- The job: press four drone arm roots up against the plate above them, and spread the screws' load. The arms are 7 mm thick.
- Positions in mm from the centre line, y toward the tail.
- Ten M3 screws pass up through it: (0, -49), (0, 23), (±35, -43), (±31, 54.5), (±21.5, -65), (±23.5, 18). Their heads bear on its underside.
- Four board screws with 5.7 mm heads sit above it at (±15.25, -27.25) and (±15.25, 3.25). They must come out downward with the clamp closed.
- Worst arm moment at full thrust: 7.6 N m, pulling up to about 230 N on one screw.
- The ground is 12 mm below the arms. Screw heads are 1.65 mm high, and 6 mm must stay free under them.
- Wet grass and grit; 1,000 a year.

Ground clearance limits the thickness to 12 - 6 - 1.65 = 4.35 mm. I take 3 mm, which leaves 7.35 mm under the screw heads. The plate is routed from phenolic laminate, flat on both faces, with no countersinks to weaken it.

The outline follows the four arm roots and spreads to 88 mm across at the front lobes. The ten clamp holes are 3.2 mm. Four 7 mm holes let the 5.7 mm heads of the board screws through.

Between the front and rear roots little bears on the plate, so an 18 mm wide window lightens the middle. For flight the same outline should be cut from carbon epoxy, which is about seven times as stiff.

The model, in CadQuery:

```python
"""Clamp plate."""

import cadquery as cq

CLAMP_T = 3
M3_CLEAR = 3.2


def pair(x, y):
    """A place and its mirror image in the centre line."""
    return [(x, y), (-x, y)]


def square(side, y):
    """Four places on a square that is centred on the centre line."""
    return pair(side / 2, y - side / 2) + pair(side / 2, y + side / 2)


FRONT_POST = (21.5, -65)
REAR_POST = (23.5, 18)
FRONT_NUT = (35, -43)
REAR_NUT = (31, 54.5)
FRONT_KEY = (0, -49)  # the screw that both front roots share
REAR_KEY = (0, 23)
ARM_POSTS = pair(*FRONT_POST) + pair(*REAR_POST)
NUTS = pair(*FRONT_NUT) + pair(*REAR_NUT) + [FRONT_KEY, REAR_KEY]
STACK, STACK_Y = 30.5, -12  # flight controller standard, 30.5 x 30.5 M3
STACK_SCREWS = square(STACK, STACK_Y)
STACK_ACCESS = 7
REAR_LOBE = [(31, 65, 3), (39, 62.5, 5), (42, 53, 10), (41.5, 40, 20), (43, 28, 3), (23, 4, 6)]
FRONT_LOBE = [(23, -28.5, 6), (44.5, -39.5, 3), (39, -66, 2)]
CLAMP_OUTLINE = [(0, 30, 10), (16, 35, 6), (23, 48, 8), (24, 62, 4), *REAR_LOBE[1:], *FRONT_LOBE, (23, -74, 4), (0, -60, 8)]
CLAMP_WINDOW = [(0, 17, 3), (9, 8, 4), (9, -32, 4), (0, -43, 3)]


def both_sides(half):
    """A closed outline from its right half."""
    return half + [(-x, y, r) for x, y, r in reversed(half) if x]


def rounded(corners):
    """The plate inside corners (x, y, radius)."""
    body = cq.Workplane("XY").polyline([c[:2] for c in corners]).close().extrude(CLAMP_T)
    for x, y, r in corners:
        body = body.edges(cq.selectors.NearestToPointSelector((x, y, CLAMP_T / 2))).fillet(r)
    return body


plate = (
    rounded(both_sides(CLAMP_OUTLINE))
    .cut(rounded(both_sides(CLAMP_WINDOW)))
    .faces(">Z")
    .workplane(origin=(0, 0, CLAMP_T))
    .pushPoints(ARM_POSTS + NUTS)
    .hole(M3_CLEAR)
    .faces(">Z")
    .workplane(origin=(0, 0, CLAMP_T))
    .pushPoints(STACK_SCREWS)
    .hole(STACK_ACCESS)
)

result = plate
```
